A refrigerated cabinet 595 mm wide has a warm steel shell and a cold steel liner, up to 30 K apart, and this strip joins the two along the top or bottom of the door opening, closing the foam space behind. Measured in millimetres inward from the cabinet's outer edge and back from its front plane, the shell's flange is 0.5 thick, lies in the front plane and ends 30 in; the liner's edge is 0.5 thick, with its inner face 50 in, and starts 30 back; the door's gasket presses on the front plane up to 31.1 in at the bottom and 32.1 in at the top. At both ends the strip meets upright strips at 45 degrees, which hold a 12 × 12 light bar behind the front plane and must run on flush; two are used in each cabinet, 4,000 a year.

Heat flow decides the material: PVC conducts about a hundredth as well as stainless steel, and it extrudes to a closed tolerance in one section. That section also serves the uprights, so the corners match without a special piece; the price is a light recess, 17.5 mm wide and 14 mm deep, that stays empty here.

A barb reaches 0.6 mm behind the flange's edge, with 0.3 mm of play behind the sheet, so the strip snaps on from the front. At the other side a tongue runs 12 mm behind the liner, and a 0.5 mm shoulder covers the liner's raw edge. Foam then bonds to the back.

The front face, from 30.1 to 32.5 mm in, is flush with the flange, so the gasket's inner edge lies on it without a step. Away from the barb, the walls are 1.9 to 2.4 mm thick, even enough to cool straight. The ends are sawn at 45 degrees, on planes that meet the cabinet's outer edge 595 mm apart; the strip itself, which starts 29.4 mm in, is 536.2 mm long at the barb's tip and 495 mm at the liner's inner face.

CAD program (CadQuery, mm):

```python
"""Breaker rail, drawn front face up: y runs inward from the cabinet's outer edge, and z = 0 is its front plane, with the back at negative z."""

import cadquery as cq

SKIN = 0.5
HALF = 297.5
WALL = 50
FLANGE = 30
LINER_Y = 30
REBATE = 14
LEG, HEEL, BARB = (WALL - 2.4, -42), (FLANGE + 0.1, -REBATE - 2), (FLANGE - 0.6, -4)  # the breaker's back
BREAKER = [(FLANGE + 2.5, 0), (FLANGE + 2.5, -REBATE), (WALL, -REBATE), (WALL, -LINER_Y), (WALL - SKIN, -LINER_Y), (WALL - SKIN, LEG[1]),
           LEG, (LEG[0], HEEL[1]), HEEL, (HEEL[0], BARB[1]), (BARB[0], -0.8), (HEEL[0], -0.8), (HEEL[0], 0)]

length = 2 * HALF

member = cq.Workplane("YZ").polyline(BREAKER).close().extrude(length / 2, both=True)

# 45 degree mitres at both ends
mitres = (
    cq.Workplane("XY")
    .polyline([(-length / 2, 0), (length / 2, 0), (0, length / 2)])
    .close()
    .extrude(WALL, both=True)
)

result = member.intersect(mitres)
```
